- Job: drives one joint of a powered prosthetic hand, and holds that joint when the power is off.
- Datum: the point on the worm's axis nearest the wheel's axis; z runs away from the motor.
- Wheel: hardened steel, 26 teeth, module 0.5, 20 degree pressure angle, 4 mm wide, axis 9.5 mm away. Right-hand thread.
- Two ball bearings, 3 mm bore and 3 mm wide, inner rings 4.6 mm outside, at z = 4.8 to 7.8 and -7.8 to -4.8.
- Below them a 0.2 mm shim and a thrust bearing with a 3 mm bore, down to z = -11.5.
- A fixed pad at z = 8.0 takes the light push of opening.
- The gearhead's D socket, 3.08 mm across with its flat 1.14 mm off the axis, spans z = -15.0 to -11.9 and gives up to 0.13 N m.
- Load: 2.9 N m at the wheel, at rest, pushing toward the motor.
- Everything goes in through an 8 mm bore. It runs in grease.
- 600 a year.

The centres leave a 6 mm pitch diameter beside the 13 mm wheel. One start then gives a lead angle of 4.8 degrees, which locks as long as friction stays above about 0.08; greased steel should give 0.11.

The load is 2.9 / 0.0065 = 446 N along the axis. I turn the worm from 420 stainless and harden it, since the wheel is hard too. Thread and journals come from one chucking, so they run true to each other until then. Hardening can bend and swell them by more than the 0.004 mm that k5 allows, so the journals are turned 0.1 mm over size, and ground to 3.002 mm afterwards, set true to the thread.

The thread is 8 mm long, because the wheel's teeth reach into it over 7.2 mm. At each end a 4.2 mm collar meets a bearing's inner ring. The one toward the motor passes on the push: 446 N on 6.8 mm2 is 66 MPa. The collar is thinner than the 4.75 mm thread root, so the threading tool runs out freely.

The long journal ends in a flat 2.8 mm long and 1.1 mm off the axis. It floats in the socket with 0.04 mm of play, and nothing is pressed on to the gearhead.

The model, in build123d:

```python
"""Worm. A flat on its long journal takes the gearhead's torque."""

import math
from build123d import *

CUT = Mode.SUBTRACT
FAR = 120
MODULE = 0.5
PRESSURE_ANGLE = 20
WORM_D, WORM_HALF, WORM_COLLAR, WORM_BEVEL = 6, 4, 4.2, 0.6
LEAD = math.pi * MODULE
BEARING_Z = 4.8
THRUST_PAD = (7.8, 0.5)
SEAT_END = 8.5
JOURNAL, JOURNAL_LEAD = 3.002, 0.3  # k5
WORM_TIP = SEAT_END - THRUST_PAD[1]
WORM_END = -14.5
FLAT = 1.1
FLAT_L = 2.8


def both(half):
    return -half, half


def figure(corners=(), discs=(), at=(0, 0)):
    """An outline through corners (u, v) or (u, v, radius), joined with discs (u, v, radius)."""
    with BuildSketch() as sketch:
        if corners:
            Polygon(*[corner[:2] for corner in corners], align=None)
            for u, v, radius in (corner for corner in corners if len(corner) == 3):
                fillet(sketch.vertices().sort_by_distance((u, v, 0))[0], radius)
        for u, v, radius in discs:
            with Locations((u, v)):
                Circle(radius)
    return Pos(*at) * sketch.sketch


def panel(u, v, radius=0):
    """A rectangle between the bounds u and v."""
    return figure([(a, b, radius)[: 3 if radius else 2] for a, b in ((u[0], v[0]), (u[1], v[0]), (u[1], v[1]), (u[0], v[1]))])


def prism(sketch, axis, span, mode=Mode.ADD):
    """Extrudes a sketch over a span of the axis; its (u, v) are (y, z) along X, (x, z) along Y and (x, y) along Z."""
    start, end = sorted(span)
    plane, way = {"X": (Plane.YZ.offset(start), (1, 0, 0)), "Y": (Plane.XZ.offset(-start), (0, 1, 0)), "Z": (Plane.XY.offset(start), (0, 0, 1))}[axis]
    return extrude(plane * sketch, end - start, dir=way, mode=mode)


def block(x, y, z, mode=Mode.ADD):
    prism(panel(x, y), "Z", z, mode)


def turned(profile, mode=Mode.ADD, at=Location()):
    """Revolves a profile of (radius, z) about the z axis of a place."""
    sketch = figure(profile) if isinstance(profile, list) else profile
    revolve(at * (Plane.XZ * sketch), Axis.Z.located(at), mode=mode)


root, tip, r, collar = WORM_D / 2 - 1.25 * MODULE, WORM_D / 2 + MODULE, JOURNAL / 2, WORM_COLLAR / 2
half = lambda end: [(0, end), (r - JOURNAL_LEAD, end), (r, end - JOURNAL_LEAD), (r, BEARING_Z), (collar, BEARING_Z), (collar, WORM_HALF), (tip - WORM_BEVEL, WORM_HALF), (tip, WORM_HALF - WORM_BEVEL)]
gap = lambda r: LEAD / 4 + (r - WORM_D / 2) * math.tan(math.radians(PRESSURE_ANGLE))
groove = Plane.XZ * figure([(root, -gap(root)), (tip + 0.1, -gap(tip + 0.1)), (tip + 0.1, gap(tip + 0.1)), (root, gap(root))])
one_turn = Solid.sweep(groove.face(), Wire([Edge.make_helix(LEAD, LEAD, WORM_D / 2)]), is_frenet=True)
with BuildPart() as worm:
    turned([*half(WORM_TIP), *[(r, -z) for r, z in reversed(half(-WORM_END))]], at=Rot(0, 0, 45))
    for turn in range(-3, 3):
        add(Pos(0, 0, turn * LEAD) * one_turn, mode=CUT)
    block((FLAT, FAR), both(FAR), (-FAR, WORM_END + FLAT_L), CUT)

result = worm.part
```
